Behind a drone's 9 kg battery, a door keeps the pack against its front stop; in a hard stop the pack pushes back with 90 N, through a foam pad 150 × 20 mm centred 72 mm above the floor. From the floor's centre (x port, y aft, z up, mm), the door closes on a hoop's face at y = 148, 208 wide and 130 high, and turns on 3 mm pins at (97, 153) between lugs 10.6 apart, centred at z = 28 and 96. It must stop at 110° open, let air through, and clear two 8.5 mm leads that leave at x = ±7, z = 98; a captive screw at (−96.5, z = 61) needs a 6.4 hole in a 3 mm panel. Work is outdoors and wet, and 300 are needed a year.

Hinge knuckles, ribs, vents and a stop in one piece would need a mould with slides. At 300 a year I print it in PA12 powder instead, with no tool, and paint it.

The panel is 3 mm thick, as the captive screw asks. The pad loads it between hinge and latch, 193 mm apart, with 2.7 N m. The strip behind the pad is 32.6 mm high beneath the notch for the leads, and flat it would see 55 MPa, more than PA12 bears. Ribs 9 mm high on the outside, at 61 and 84 mm, bring that to about 13 MPa. A third at 33 mm and two uprights close the frame.

The notch is 30 mm wide and open at the top, so the leads lift out of it. Left plugged in, they meet its edge at about 16° of opening: unplug them and lift them above the door before it swings. Twenty-two slanted slots, clear of the ribs, pass the air. The knuckles are 10 mm high and bored 3.4 mm, and a nub on each meets the hoop at 110°.

CAD program (CadQuery, mm):

```python
"""Bay door. Ribbed, slotted for air and notched for the battery's lead. A nub on each knuckle stops it when open"""

import math
import cadquery as cq

BAY_BACK = 148
FRAME_X = 104
FRAME_H = 130
BAY_POST = (96.5, 139.5)
DOOR_PIN, DOOR_HINGES, DOOR_T, DOOR_ANGLE, LATCH_Z = (97, 153), (28, 96), 3, 110, 61
DOOR_RIBS, DOOR_RIB_X, DOOR_RIB_H = (33, 61, 84), 83, 9
FERRULE = (9, 5, 6.4)
SIDES = (1, -1)


def sin(degrees):
    return math.sin(math.radians(degrees))


def cos(degrees):
    return math.cos(math.radians(degrees))


def polar(radius, degrees):
    return (radius * cos(degrees), radius * sin(degrees))


BATTERY_LEAD = (0, 98)

face = BAY_BACK + DOOR_T
back = cq.Workplane("XZ", origin=(0, face, 0))


def rounded_block(x, z, width, height, radius, depth):
    """A block on the door's back face with its corners rounded. A negative depth stands out from the door."""
    return back.center(x, z).rect(width, height).extrude(depth).edges("|Y").fillet(radius)


left, right, bottom, top = -FRAME_X + 1, DOOR_PIN[0] - 7, 2, FRAME_H - 6
door = rounded_block((left + right) / 2, (bottom + top) / 2, right - left, top - bottom, 6, DOOR_T)

slots = [(x, z) for x in range(-70, 71, 20) for z in (20, 46)] + [(side * x, 104) for x in (34, 54, 74) for side in SIDES]
door = (
    door.cut(back.pushPoints(slots).slot2D(24, 6, -45).extrude(DOOR_T))
    .cut(rounded_block(BATTERY_LEAD[0], BATTERY_LEAD[1] + 15, 30, 50, 8, DOOR_T))
    .cut(back.moveTo(-BAY_POST[0], LATCH_Z).circle(FERRULE[2] / 2).extrude(DOOR_T))
)

ribs = rounded_block(
    0, (DOOR_RIBS[0] + DOOR_RIBS[-1]) / 2, 2 * DOOR_RIB_X, DOOR_RIBS[-1] - DOOR_RIBS[0] + DOOR_T, 4, -DOOR_RIB_H
)
for low, high in zip(DOOR_RIBS, DOOR_RIBS[1:]):
    ribs = ribs.cut(
        rounded_block(0, (low + high) / 2, 2 * (DOOR_RIB_X - DOOR_T), high - low - DOOR_T, 1, -DOOR_RIB_H)
    )
door = door.union(ribs)

nub = polar(5.5, DOOR_ANGLE - math.degrees(math.asin((DOOR_PIN[1] - BAY_BACK - 1.5) / 5.5)))
for z in DOOR_HINGES:
    knuckle = (
        cq.Workplane("XY", origin=(DOOR_PIN[0], DOOR_PIN[1], z - 5))
        .circle(4.5)
        .extrude(10)
        .moveTo(-7, -1.5)
        .rect(14, 5)
        .extrude(10)
        .moveTo(*nub)
        .circle(1.5)
        .extrude(10)
        .moveTo(0, 0)
        .circle(1.7)
        .cutBlind(10)
    )
    door = door.union(knuckle)

result = door
```
